- Keeps battery leads from chafing on a cut sheet edge inside a cabinet that is rolled about.
- The edge belongs to a vertical steel flange, 1.5 thick, 22 deep and 513 long, open at both ends.
- Sleeved leads, 7 mm thick and at up to 298 V DC, bend round it at several heights. They press only with their own stiffness.
- Slots for cable ties come within 4.5 of the edge and must stay open.
- On the flange's inner side a steel bracket stands 4 away.
- Indoors, 0 to 40 C, for the life of the cabinet.
- Two flanges a cabinet: 4,000 pieces a year.

The edge is straight and the same all along, so a constant section does the job: an EPDM channel, extruded and cut to length. Rubber gives under a lead, where the sheet's edge would cut into its sleeve.

The groove is 1.5 wide, as thick as the flange, and the trim is glued on. It laps the sheet by 4, which leaves 0.5 to the tie slots; a lap of 5 would cover part of them.

The walls and back are 1 mm. On the inner side that leaves 3 of the 4 mm to the bracket. The two outer corners are rounded to 1 mm, where the leads turn.

At 500 long, the trim stops 6.5 short of each end of the flange if centred, so the saw cut needs no close tolerance.

The part in build123d (millimetres):

```python
"""Edge trim. A rubber channel on the bulkhead's flange, where the leads pass it; the sheet's edge lies at y = 0."""

from build123d import *

FRAME = 1.5
TRIM_L, TRIM_LAP, TRIM_WALL = 500, 4, 1


def span(x0, x1, y0, y1, mode=Mode.ADD):
    """A rectangle between two pairs of limits."""
    with Locations(((x0 + x1) / 2, (y0 + y1) / 2)):
        Rectangle(abs(x1 - x0), abs(y1 - y0), mode=mode)


w = FRAME / 2 + TRIM_WALL
with BuildPart() as trim:
    with BuildSketch() as section:
        span(-w, w, -TRIM_LAP, TRIM_WALL)
        fillet(section.vertices().group_by(Axis.Y)[-1], TRIM_WALL)
        span(-FRAME / 2, FRAME / 2, -TRIM_LAP, 0, Mode.SUBTRACT)
    extrude(amount=TRIM_L / 2, both=True)

result = trim.part
```
